This base carries a plug-in air valve and keeps all tubes and wiring when the valve is changed. Datum: valve joint face, over the middle gallery; x lengthwise, y across, z up; mm.

- Valve openings: 4 wide, reaching at least y ±6, at x -14 (EA), -7 (A), 0 (P), 7 (B), 14 (EB). M3 screws, 6.5 deep: (-16.5, 9), (-2.5, -9), (11.5, 9).
- Valve plug: nose 3.6 × 13.2, 7 deep, at x -23.
- Valve gasket: 1 wide, round each opening and the plug; bears on the joint face from x -27 to 18.4, within y ±9.5 at the openings and ±9.8 at the plug.
- Terminal board: underside z -16, x -61 to -20.5, 14 wide inside; M3 at (-57, ±14); sockets for the plug's pins at (-23, ±4.8).
- Wiring cover, 45 × 30: on end x -52.5; M3 at (y, z) (-19.3, -3.2), (19.3, -26.8).
- Machine: M5 at (-28, -17.5), (23.5, 17.5), washers 9.
- Chain pin, 2 × 5: top, (-39.5, -20).
- P (1/4 NPT), EA, EB (1/8 NPT) on side -y; A, B (1/4 NPT) on +y. Ports underneath later, same tooling.
- Air 1.0 MPa, proof 1.5.
- 50,000 a year.

Five galleries, a wiring room and many pockets at 50,000 a year call for die casting, in A380. Joint faces, seats, the plug window, holes and threads are machined; the pores are then sealed.

The block is 81 × 45 × 30 mm. Cored slots rise to the five valve openings, and drillings from the sides meet them.

Ports A and B cannot sit on their galleries' 14 mm spacing: two 13.72 mm threads would leave 0.3 mm between them. I set them 21 mm apart. Their 8.6 mm passages still cut into the risers at x ±7. The exhausts run higher than P, A and B, so the passages cross without meeting.

Wells and pockets lighten the underside. Solid bosses stay where bottom ports P, A and B may be drilled, each marked by a dimple; the exhausts have blind cored holes. At a dimple's tip 1.8 mm remains under the thread, the thinnest place there, so fitting torque must be limited.

The plug window has a 0.5 mm lead-in. A ledge supports the board's inner end against the push of the plug.

The part in CadQuery (millimetres):

```python
"""Base. Here z starts at the underside, 30 mm below the valve joint face; x and y are the brief's."""

from math import radians, tan
import cadquery as cq


class Thread:
    def __init__(self, d, pitch, core):
        self.d, self.pitch, self.core = d, pitch, core


M3 = Thread(3, 0.5, 2.5)
NPT_8 = Thread(10.29, 0.941, 8.6)  # 1/8-27 NPT, ASME B1.20.1, taper 1:16
NPT_4 = Thread(13.72, 1.411, 11.1)  # 1/4-18 NPT, ASME B1.20.1, taper 1:16
DRILL_POINT = 140
CAST_DRAFT = 2
BASE_X0, BASE_X1, BASE_W, BASE_H = -52.5, 28.5, 45, 30
PORT_Z, OUTLET_X, EXHAUST_X, EXHAUST_Z = 10, 10.5, 15.5, 20.5
BOLTS, BOLT_D, BOLT_SEAT_Z, BOLT_NOTCH = [(-28, -17.5), (23.5, 17.5)], 5.5, 24, 9.6  # for M5 socket screws on small washers, ISO 7092
RIM, POCKET_X0, POCKET_DEPTH, WELL_DEPTH = 1.5, -40, 4, 22
BOTTOM_Y, BOSS_R, DIMPLE_D = 12.7, 10.6, 10.5
BOTTOM_PORTS = [(0, -BOTTOM_Y), (-OUTLET_X, BOTTOM_Y), (OUTLET_X, BOTTOM_Y)]
BOTTOM_EXHAUSTS = [(-16, -15), (16, -15)]
EJECTOR_PADS, EJECTOR_R = [(-26.5, -9.2), (-12.2, 0), (16.8, 3.2)], 3.4
RIB_X0, RIB_R = -22.8, 3.2
RIVET_AT = (-39.5, -20)
WIRING_X1, WIRING_W, RISER = -20, 20, (11, 4.2)
PLUG_PITCH, PLUG_WINDOW_W, PLUG_WINDOW_DEPTH, PLUG_LEAD_IN = 9.6, 4, 5, 0.5
SCREW_Y = 9
MOUNT_SCREWS = [(-16.5, SCREW_Y), (-2.5, -SCREW_Y), (11.5, SCREW_Y)]
PITCH = 7
GALLERIES = [k * PITCH for k in range(-2, 3)]  # EA, A, P, B, EB
JUNCTION_WALL = 2.5
JUNCTION_SCREWS = [(-19.3, 11.8), (19.3, -11.8)]
PLUG_X = -23
TERMINAL_Z, TERMINAL_X, LUG_SEAT_X = 14, BASE_X0 - 4.5, BASE_X0 - 0.2
TERMINAL_SCREWS = [(TERMINAL_X, -14), (TERMINAL_X, 14)]


class Drilling:
    def __init__(self, name, at, out, d, depth, thread=None, tapped=0, point=DRILL_POINT):
        self.name, self.at, self.out = name, at, out
        self.d, self.depth = d, depth
        self.thread, self.tapped, self.point = thread, tapped, point


def tapped(name, at, out, thread, length):
    return Drilling(name, at, out, thread.core, length + round(2 * thread.pitch), thread, length)


BASE_HOLES = [
    *[tapped("valve screws", (x, y, BASE_H), (0, 0, 1), M3, 8.5) for x, y in MOUNT_SCREWS],
    *[tapped("board screws", (x, y, TERMINAL_Z), (0, 0, 1), M3, 6) for x, y in TERMINAL_SCREWS],
    Drilling("chain rivet", (*RIVET_AT, BASE_H), (0, 0, 1), 2, 5.5),
    *[Drilling("mounting holes", (x, y, 0), (0, 0, -1), BOLT_D, BOLT_SEAT_Z + 1) for x, y in BOLTS],
    tapped("port P", (0, -BASE_W / 2, PORT_Z), (0, -1, 0), NPT_4, 12),
    Drilling("supply passage", (0, -BASE_W / 2, PORT_Z), (0, -1, 0), 7.5, 27),
    *[tapped("ports EA and EB", (x, -BASE_W / 2, EXHAUST_Z), (0, -1, 0), NPT_8, 8.5) for x in (-EXHAUST_X, EXHAUST_X)],
    *[Drilling("exhaust passages", (x, -BASE_W / 2, EXHAUST_Z), (0, -1, 0), 6.5, 25) for x in (-EXHAUST_X, EXHAUST_X)],
    *[tapped("ports A and B", (x, BASE_W / 2, PORT_Z), (0, 1, 0), NPT_4, 12) for x in (-OUTLET_X, OUTLET_X)],
    *[Drilling("outlet passages", (x, BASE_W / 2, PORT_Z), (0, 1, 0), NPT_8.core, 26.5) for x in (-OUTLET_X, OUTLET_X)],
    *[tapped("junction screws", (BASE_X0, y, BASE_H / 2 + z), (-1, 0, 0), M3, 8.5) for y, z in JUNCTION_SCREWS],
]


def turned(*profile):
    """A solid of revolution about z, from (radius, z) corners."""
    return cq.Workplane("XZ").polyline(profile).close().revolve(360, (0, 0, 0), (0, 1, 0))


def drilled(hole):
    r = hole.d / 2
    mouth = [(r, -hole.tapped), (hole.thread.d / 2, -hole.tapped), (hole.thread.d / 2, 0)] if hole.thread else [(r, 0)]
    solid = turned((0, 0), (0, -hole.depth - r * tan(radians(90 - hole.point / 2))), (r, -hole.depth), *mouth)
    return solid.val().moved(cq.Location(cq.Plane(origin=hole.at, normal=hole.out)))


def span(sketch, x0, x1, y0, y1, mode="a"):
    """A rectangle between its edges, in the given sketch."""
    return sketch.push([((x0 + x1) / 2, (y0 + y1) / 2)]).rect(abs(x1 - x0), abs(y1 - y0), mode=mode)


def rounded(width, height, r):
    return cq.Sketch().rect(width, height).vertices().fillet(r).reset()


def opened(sketch, shrink, grow):
    """The sketch's outlines, offset inward and out again to round the corners, ready to extrude."""
    wires = [
        wire
        for face in sketch
        for core in face.outerWire().offset2D(-shrink)
        for wire in core.offset2D(grow)
    ]
    return cq.Workplane("XY").newObject(wires).toPending()


def junction_mouth():
    inset = 4.8  # from a screw's axis to the walls of its notch
    notches = [(x + x / abs(x) * 5, y + y / abs(y) * 5) for x, y in JUNCTION_SCREWS]
    inner = cq.selectors.BoxSelector((-17, -10, -1), (17, 10, 1))
    return (
        cq.Sketch()
        .rect(BASE_W - 2 * JUNCTION_WALL, BASE_H - 2 * JUNCTION_WALL)
        .push(notches)
        .rect(2 * inset + 10, 2 * inset + 10, mode="s")
        .reset()
        .vertices(-inner)
        .fillet(1)
        .reset()
        .vertices(inner)
        .fillet(1.5)
        .reset()
    )


def underside_pocket():
    """What the rim and the bosses of the bottom-ported version leave of the underside."""
    side = BASE_W / 2 - RIM
    pocket = span(cq.Sketch(), POCKET_X0, BASE_X1 - RIM, -side, side)
    pocket = span(pocket, BOLTS[0][0], BASE_X1, -BASE_W, -16, "s")
    pocket = span(pocket, BOLTS[0][0], 0, -BASE_W, -10, "s")
    pocket = span(pocket, -OUTLET_X - BOSS_R, BASE_X1, BOTTOM_Y, BASE_W, "s")
    pocket = span(pocket, -OUTLET_X, OUTLET_X, 8.5, BASE_W, "s")
    for places, r in ((BOTTOM_PORTS, BOSS_R), (BOTTOM_EXHAUSTS, 8), (BOLTS[:1], 4.5), (EJECTOR_PADS, EJECTOR_R)):
        pocket = pocket.push(places).circle(r, mode="s")
    return opened(pocket.reset().clean(), 0.8, 0.8)


def base_casting():
    side = BASE_W / 2
    base = (
        cq.Workplane("XZ")
        .polyline([(BASE_X0, 0), (BASE_X1, 0), (BASE_X1 - 0.5, BASE_H), (BASE_X0, BASE_H)])
        .close()
        .extrude(side, both=True)
    )
    pocket = underside_pocket().extrude(POCKET_DEPTH, taper=CAST_DRAFT)
    base = base.cut(pocket)

    # deep wells beside the wiring room and at the far end
    ceiling = pocket.faces(">Z").val().outerWire().translate(cq.Vector(0, 0, -POCKET_DEPTH))
    wells = cq.Sketch().face(ceiling)
    wells = span(wells, BASE_X0, 21, -BOTTOM_Y, BOTTOM_Y, "s")
    wells = span(wells, 0, BASE_X1, -RIB_R, RIB_R, "s")
    wells = opened(wells.reset().clean(), 1, 0.9).extrude(WELL_DEPTH - POCKET_DEPTH, taper=CAST_DRAFT)
    base = base.cut(wells.translate((0, 0, POCKET_DEPTH)))

    # sunk panel under the wiring room
    panel = span(cq.Sketch(), BASE_X0 + RIM, POCKET_X0 + 2, RIM - side, side - RIM)
    base = base.cut(cq.Workplane("XY").placeSketch(panel.reset()).extrude(0.4))

    # lengthwise rib
    rib = (
        cq.Workplane("YZ", origin=(RIB_X0, 0, POCKET_DEPTH + 0.3))
        .circle(RIB_R)
        .extrude(BASE_X1 - 1 - RIB_X0)
        .faces("<X")
        .edges()
        .fillet(RIB_R - 0.2)
    )
    base = base.union(rib)

    dimple = turned((0, 0), (DIMPLE_D / 2, 0), (DIMPLE_D / 2 - 0.2, 0.5), (1.3, 0.5), (0, 1.3))
    for x, y in BOTTOM_PORTS:
        base = base.cut(dimple.translate((x, y, 0)))
    exhaust = turned((0, 0), (5, 0), (4.3, 0.7), (3.8, 12.5), (0, 12.5))
    for x, y in BOTTOM_EXHAUSTS:
        base = base.cut(exhaust.translate((x, y, 0)))

    # ejector marks
    for z, places in ((0, [*EJECTOR_PADS, (0, 18.8), (24.8, -19.1)]), (0.4, [(-44, -17), (-44, 17)])):
        base = base.cut(cq.Workplane("XY", origin=(0, 0, z)).pushPoints(places).circle(3).extrude(0.15))

    # fields of the port letters
    for z, places, size in ((0, [(-22, -20), (9.5, -20)], (4.4, 3)), (0, [(-5.8, -19.8), (-16.2, 20), (16.2, 20)], (3, 3)),
                            (BASE_H, [(-EXHAUST_X, -17.5), (EXHAUST_X, -17.5)], (7, 5)), (BASE_H, [(0, -17.5)], (4.5, 5))):
        base = base.cut(cq.Workplane("XY", origin=(0, 0, z)).pushPoints(places).box(*size, 0.6))
    base = base.cut(
        cq.Workplane("XZ", origin=(0, -side, 22.5)).placeSketch(rounded(11, 6.5, 1)).extrude(-1.5, taper=3)
    )

    # seats of the mounting bolts
    (x0, y0), (x1, y1) = BOLTS
    for x, y, seat in (
        (x0, y0 - BOLT_NOTCH / 2, rounded(BOLT_NOTCH, 2 * BOLT_NOTCH, 1.5)),
        (x1 + 5, y1 + 5, rounded(BOLT_NOTCH + 10, BOLT_NOTCH + 10, 1.5)),
    ):
        base = base.cut(
            cq.Workplane("XY", origin=(x, y, BOLT_SEAT_Z))
            .placeSketch(seat)
            .extrude(BASE_H - BOLT_SEAT_Z, taper=-CAST_DRAFT)
        )

    # risers from the ports
    for x, floor in zip(GALLERIES, (EXHAUST_Z - 1, *[PORT_Z + 1] * 3, EXHAUST_Z - 1)):
        base = base.cut(
            cq.Workplane("XY", origin=(x, 0, BASE_H)).slot2D(*RISER, 90).extrude(floor - BASE_H, taper=1.5)
        )

    # cored beside the gasket
    for x, y, length in ((-7.3, -11.2, 5.4), (4.6, -11.2, 10), (23, 0, 4)):
        base = base.cut(cq.Workplane("XY", origin=(x, y, BASE_H)).slot2D(length, 3).extrude(-11, taper=1.5))

    # wiring room
    base = base.cut(
        cq.Workplane("YZ", origin=(BASE_X0, 0, BASE_H / 2))
        .placeSketch(junction_mouth())
        .extrude(POCKET_X0 - 2 - BASE_X0, taper=CAST_DRAFT)
    )
    base = base.cut(
        cq.Workplane("YZ", origin=(BASE_X0, 0, BASE_H / 2 + 1.5))
        .placeSketch(rounded(WIRING_W, WIRING_W, 2))
        .extrude(WIRING_X1 - BASE_X0, taper=1.5)
    )

    # ledge under the board, between the sockets
    base = base.union(
        cq.Workplane("YZ", origin=(WIRING_X1, 0, (6 + TERMINAL_Z) / 2)).rect(3, TERMINAL_Z - 6).extrude(-1.4)
    )

    # lugs of the terminal board
    for _, y in TERMINAL_SCREWS:
        base = base.union(
            cq.Workplane("YZ", origin=(TERMINAL_X - 3.5, y, TERMINAL_Z - 2))
            .placeSketch(rounded(7, 4.6, 0.8))
            .extrude(POCKET_X0 - 1 - TERMINAL_X + 3.5, taper=-1)
        )

    # cored out over ports A and B
    window = cq.Workplane("XZ", origin=(-2, side, 23.5)).placeSketch(rounded(36, 7, 2)).extrude(9.5, taper=3)
    slot = cq.Workplane("XZ", origin=(0, side, 19.5)).slot2D(12, 4, 90).extrude(9.5, taper=3)
    core = cq.Workplane("XZ", origin=(0, side, 4.5)).circle(2).extrude(9.5, taper=3)
    return base.cut(window).cut(slot).cut(core)


base = base_casting()

# milled seats of the terminal board
seats = span(cq.Sketch(), TERMINAL_X - 5, LUG_SEAT_X, -BASE_W / 2, BASE_W / 2)
base = base.cut(cq.Workplane("XY", origin=(0, 0, TERMINAL_Z)).placeSketch(seats.reset()).extrude(2))

# window for the plug
base = base.cut(
    cq.Workplane("XY", origin=(PLUG_X, 0, BASE_H))
    .slot2D(PLUG_PITCH + PLUG_WINDOW_W, PLUG_WINDOW_W, 90)
    .extrude(-PLUG_WINDOW_DEPTH)
)
base = base.edges(
    cq.selectors.BoxSelector((PLUG_X - 3, -8, BASE_H - 0.1), (PLUG_X + 3, 8, BASE_H + 0.1), boundingbox=True)
).chamfer(PLUG_LEAD_IN)

for hole in BASE_HOLES:
    base = base.cut(cq.Workplane(obj=drilled(hole)))

result = base
```
